All electrical connections of a linear axis meet on one bracket at the back of its carriage, which also holds the position sensors. Datum: carriage middle x = 0, side plate's outer face y = 0, beam's underside z = 0.
- Side plate: M4 threads at (x, z) −40, 36 and 89, 36. A third at 0, 27 is for the earth screw, which must bond bracket and plate.
- Three M8 sensors point at the beam: x −48, −24 and 24, z 9, with a nut on both sides. For the inner nuts, the side plate is cut away from x = −63 to 39, up to z = 18.
- Five sockets face +x, their flange plane at x = 124. At (y, z): M17 at 22, 41; M12 at 29, 14; M8 at 52, 46; 52, 28; and 52, 10.
- Stay above z = 0 and below the drive, whose underside is at z = 68.
- Plugging in pushes with up to 50 N.
- 400 a year, indoors.

Sensors and sockets look in two directions at right angles, so one sheet with one bend does the job. At 400 a year it is laser cut and folded, without a press tool. Mild steel with zinc plating stays conductive under the earth screw. The side plate is anodised aluminium, and that layer insulates, so its earth thread must be bare: tapped after anodising, or masked.

The long leg lies on the side plate from x = −62 to the bend. The short one stands 62 mm out, which leaves nearly 6 mm of sheet beyond the M8 sockets. Both are 55 mm high, from z = 1 to 56, inside the room given.

The sheet is 2.66 mm thick, bent to an inner radius of 3 mm. A push of 50 N on the outermost socket gives 2.6 Nm at the bend, or 40 MPa, so the leg springs back.

Sensor holes are 8.3 mm, and each socket hole is 0.3 mm over its thread. The free corners are rounded to 3 mm for the fitter's hands.

CAD program (CadQuery, mm):

```python
"""Sensor bracket. y = 0 lies on the rear side plate; the bent leg carries the sockets"""

import cadquery as cq

CLEAR = {3: 3.4, 4: 4.5, 5: 5.5, 6: 6.6}
CAM_Z = 9
BLOCK_X = 89
SHEET_T, BEND_R = 2.66, 3
BRACKET_X, BRACKET_Z, BRACKET_REACH, BRACKET_SCREWS, BRACKET_R = (-62, 124), (1, 56), 62, ((-40, 36), (BLOCK_X, 36)), 3
HOME_X = -48
LIMIT_X = 24
SENSOR_HOLE = 8.3
SOCKETS = ((17, 22, 41), (12, 29, 14), (8, 52, 46), (8, 52, 28), (8, 52, 10))  # power, encoder, three sensors: thread, out from the side plate, height
SOCKET_PLAY = 0.3
EARTH_SCREW = (0, 27)
SENSOR_XS = (HOME_X, -LIMIT_X, LIMIT_X)

(left, right), (low, high) = BRACKET_X, BRACKET_Z
outer_r = BEND_R + SHEET_T
bracket = (
    cq.Workplane("XY", origin=(0, 0, low))
    .moveTo(left, 0)
    .lineTo(right - outer_r, 0)
    .tangentArcPoint((right, outer_r), relative=False)
    .lineTo(right, BRACKET_REACH)
    .lineTo(right - SHEET_T, BRACKET_REACH)
    .lineTo(right - SHEET_T, outer_r)
    .tangentArcPoint((right - outer_r, SHEET_T), relative=False)
    .lineTo(left, SHEET_T)
    .close()
    .extrude(high - low)
    .edges("(|Y and <X) or (|X and >Y)")
    .fillet(BRACKET_R)
)

plate_holes = (
    cq.Workplane("XZ")
    .pushPoints([(x, CAM_Z) for x in SENSOR_XS])
    .circle(SENSOR_HOLE / 2)
    .extrude(-SHEET_T)
    .pushPoints([*BRACKET_SCREWS, EARTH_SCREW])
    .circle(CLEAR[4] / 2)
    .extrude(-SHEET_T)
)
bracket = bracket.cut(plate_holes)

for d, y, z in SOCKETS:
    socket = cq.Workplane("YZ", origin=(right, 0, 0)).center(y, z).circle((d + SOCKET_PLAY) / 2).extrude(-SHEET_T)
    bracket = bracket.cut(socket)

result = bracket
```
